A round counter is built as a timber skeleton with a thin bent skin. This part holds the skin round at two levels, near the floor and under the top. One design must serve both. Sizes are from the drum's axis, angles from the front.

- The skin's inside radius is 394 mm.
- Six uprights, 18 mm thick, stand at ±40°, ±90° and ±140°, from radius 324 mm to the skin. Each is notched from inside as far as radius 359 mm.
- Eight levelling feet at radius 357 mm, from 22.5° in 45° steps, are set from above with a 24 mm wide socket.
- The upper structure sits on two 8 mm dowels at radius 345 mm, ±102°. Four 4 mm countersunk wood screws at the same radius, ±55° and ±170°, hold it from below.
- Equipment and arms pass through the middle: at least 550 mm free.
- The upper level bears a person leaning with 500 N.
- 20 a year.

The part has to tie six uprights together, back a skin and stay open in the middle, so it is a flat ring. I rout it from 18 mm plywood, the same sheet as the uprights.

The outside radius is 393.9 mm, which leaves 0.1 mm for glue. Six slots, 18.2 mm wide, run in from the rim to radius 359 mm and halve with the uprights' notches. Their corners are relieved with a 4.2 mm radius, because a round cutter can't leave the square corner that an upright needs.

The opening is 620 mm across. That still leaves about 47 mm of wood behind each slot's relieved corners. Eight 26 mm holes pass the socket to the feet.

Dowel holes are 8.1 mm. The screw holes are 4.5 mm and countersunk on one face only, so the upper ring is turned over to bring the screw heads underneath. Each level leaves some holes unused, which costs less than a second design.

The part in build123d (millimetres):

```python
"""Ring former."""

import math
from build123d import *

DRUM_R, WALL_T = 400, 6
LINING_R = DRUM_R - WALL_T
GLUE = 0.1
PLY, SLOT_PLAY, RELIEF_R = 18, 0.2, 4.2  # the plywood skeleton
FORMER_R = LINING_R - GLUE
RING_R = 310
RIB_A = [-140, -90, -40, 40, 90, 140]
HALVING_R = 359
HOOD_SCREW_R, HOOD_SCREW_A, HOOD_SCREW_HEAD = 345, [-170, -55, 55, 170], 8
HOOD_DOWEL_A = [-102, 102]
HOOD_DOWEL_HOLE = 8.1
FOOT_R = 357
FEET = 8
FOOT_WAY = 26
LOW = (Align.CENTER, Align.CENTER, Align.MIN)
Z = Vector(0, 0, 1)


def sin(a):
    return math.sin(math.radians(a))


def cos(a):
    return math.cos(math.radians(a))


def polar(r, a, z=0):
    return Vector(r * sin(a), -r * cos(a), z)


def facing(at, way):
    """A place at a point, with its z along a direction."""
    return Plane(origin=at, z_dir=way).location


def rods(points, way, d, length, mode=Mode.ADD):
    """Round bosses that run from each point along a direction."""
    with Locations(*[facing(p, way) for p in points]):
        return Cylinder(d / 2, length, align=LOW, mode=mode)


def holes(points, way, d, depth):
    return rods(points, way, d, depth, Mode.SUBTRACT)


def mortise(w, h):
    with BuildSketch() as opening:
        Rectangle(w + SLOT_PLAY, h + SLOT_PLAY)
        reach = (RELIEF_R - 0.4) / math.sqrt(2)
        with GridLocations(w + SLOT_PLAY - 2 * reach, h + SLOT_PLAY - 2 * reach, 2, 2):
            Circle(RELIEF_R)
    return opening.sketch


def former(radius):
    """A disc with a halving slot for each rib."""
    depth = DRUM_R - HALVING_R
    with BuildSketch() as disc:
        Circle(radius)
        for a in RIB_A:
            with Locations(Pos(polar(HALVING_R + depth / 2, a)) * Rot(0, 0, a)):
                add(mortise(PLY, depth - SLOT_PLAY), mode=Mode.SUBTRACT)
    return disc.sketch


FOOT_AT = [polar(FOOT_R, 360 * (k + 0.5) / FEET) for k in range(FEET)]
HOOD_SCREW_AT = [polar(HOOD_SCREW_R, a) for a in HOOD_SCREW_A]
HOOD_DOWEL_AT = [polar(HOOD_SCREW_R, a) for a in HOOD_DOWEL_A]

with BuildPart() as ring:
    extrude(former(FORMER_R), amount=PLY)
    holes([(0, 0)], Z, 2 * RING_R, PLY)
    holes(FOOT_AT, Z, FOOT_WAY, PLY)
    holes(HOOD_DOWEL_AT, Z, HOOD_DOWEL_HOLE, PLY)
    with Locations(*[p + Z * PLY for p in HOOD_SCREW_AT]):
        CounterSinkHole(2.25, HOOD_SCREW_HEAD / 2, counter_sink_angle=90)

result = ring.part
```
